This flange joins the last reducer of a welding robot's wrist to the tool, and lets the tool's lines out sideways; 480 are needed a year. Measured from the reducer's output face and axis, it fits 3 mm down over a 120 mm rim that stands 6 mm above the reducer's fixed case, with twelve M8 threads on a 100 mm circle (first at 15°), grips an 11 mm length of a 55 mm cable tube of 50 mm bore, and at 62 mm offers an ISO 9409-1-125-6-M10 face with its dowel at 0°, while line bundles up to 24 mm thick leave at 0° and 180°. It carries 166 kg centred 200 mm ahead of the tool face and 200 mm off axis, and 1,250 N·m of peak twist, amid spatter and water; grease must drain to the outside from a reducer passage at radius 55 mm, 120°, and an 8 mm gauge pin must enter the side at 90°, 24 mm up.

The shape is a cup: a 14 mm floor on the reducer, a wall, and a 14 mm ring carrying the tool. I turn it from C45 so that the rim recess, tube seat and 80 mm centring bore share one axis, then nickel plate it against water.

Two windows, 68 by 34 mm, are milled through the wall at 0° and 180°. The wall left between them carries the load. The twelve M8 heads sit on the floor, and 14 mm counterbores run up through the ring so that a key reaches them. At about 27 kN each they hold 12 × 27,000 × 0.12 × 0.05 = 1,940 N·m by friction, above the 1,250 peak.

The ring has four extra M10 threads and a second dowel hole. A 5 mm hole from below meets a radial M8 port for the grease, and a reamed hole takes the gauge pin.

CAD program (CadQuery, mm):

```python
"""Tool flange."""

import math
import cadquery as cq


def polar(radius, angle):
    return radius * math.cos(math.radians(angle)), radius * math.sin(math.radians(angle))


def drilled(mouths, d, depth):
    """Round cutters at the points of a workplane that looks out of the holes."""
    return mouths.circle(d / 2).extrude(-depth)


LEAD_IN = 0.8
PILOT = 3  # depth of the bore that centres a reducer's carrier
NIPPLE = 8
ZERO_PIN, ZERO_DEPTH = 8, 10  # at each axis a gauge pins two reamed holes in line, to set the encoder
CARRIER = 120
CRANKS = (0, 120, 240)
WRIST_TUBE = 55
FLANGE_HEIGHT = 62

ISO_CIRCLE, ISO_BORE, ISO_OUTSIDE, ISO_DOWEL = 125, 80, 160, 10
FLANGE_RING = 14
FLANGE_SECTION = [(CARRIER / 2 + LEAD_IN, -PILOT), (73, -PILOT), (75, -1), (75, FLANGE_HEIGHT - FLANGE_RING), (ISO_OUTSIDE / 2, FLANGE_HEIGHT - 10),
                  (ISO_OUTSIDE / 2, FLANGE_HEIGHT - 1), (ISO_OUTSIDE / 2 - 1, FLANGE_HEIGHT), (ISO_BORE / 2 + LEAD_IN, FLANGE_HEIGHT), (ISO_BORE / 2, FLANGE_HEIGHT - LEAD_IN),
                  (ISO_BORE / 2, 14), (27, 14), (25.5, 12.5), (25.5, 11), (WRIST_TUBE / 2, 11), (WRIST_TUBE / 2, LEAD_IN), (WRIST_TUBE / 2 + LEAD_IN, 0),
                  (CARRIER / 2, 0), (CARRIER / 2, LEAD_IN - PILOT)]
DOWEL_ANGLE = 0
TOOL_SPOTS = [polar(ISO_CIRCLE / 2, a) for a in (30, 90, 150, 210, 270, 330)]
SPARE_TOOL_SPOTS = [polar(ISO_CIRCLE / 2, DOWEL_ANGLE + a) for a in (60, 120, 240, 300)]

piece = cq.Workplane("XZ").polyline(FLANGE_SECTION).close().revolve(360, (0, 0, 0), (0, 1, 0))

# cable windows
window_height = FLANGE_HEIGHT - FLANGE_RING - 14
window = (
    cq.Workplane("YZ", origin=(18, 0, 14 + window_height / 2))
    .rect(68, window_height)
    .extrude(76 - 18)
    .edges("|X")
    .fillet(11)
)
piece = piece.cut(window).cut(window.mirror("YZ"))

# carrier bolts: M8 in deep counterbores
top = cq.Workplane("XY", origin=(0, 0, FLANGE_HEIGHT))
floor = cq.Workplane("XY", origin=(0, 0, 14))
piece = piece.cut(drilled(top.polarArray(50, 15, 360, 12), 14, 48))
piece = piece.cut(drilled(floor.polarArray(50, 15, 360, 12), 9, 14.5))

# tool bolts: M10 threads, 17 deep
tool_spots = TOOL_SPOTS + SPARE_TOOL_SPOTS
piece = piece.cut(drilled(top.pushPoints(tool_spots), 10, 17))
piece = piece.cut(drilled(top.pushPoints(tool_spots), 8.5, 20))

# tool dowels
dowel_spots = [polar(ISO_CIRCLE / 2, a) for a in (DOWEL_ANGLE, DOWEL_ANGLE + 180)]
piece = piece.cut(drilled(top.pushPoints(dowel_spots), ISO_DOWEL, 10))

# zero hole
piece = piece.cut(cq.Workplane("XZ", origin=(0, 75, 24)).circle(ZERO_PIN / 2).extrude(ZERO_DEPTH))

# grease drain, and the way to it from the reducer
J6_DRAIN = cq.Plane(origin=(*polar(75.5, CRANKS[1]), 8), xDir=(0, 0, 1), normal=(*polar(1, CRANKS[1]), 0))
piece = piece.cut(drilled(cq.Workplane(J6_DRAIN), NIPPLE, 10))
piece = piece.cut(drilled(cq.Workplane(J6_DRAIN), 6.8, 24))
piece = piece.cut(cq.Workplane("XY").pushPoints([polar(55, CRANKS[1])]).circle(5 / 2).extrude(7))

result = piece
```
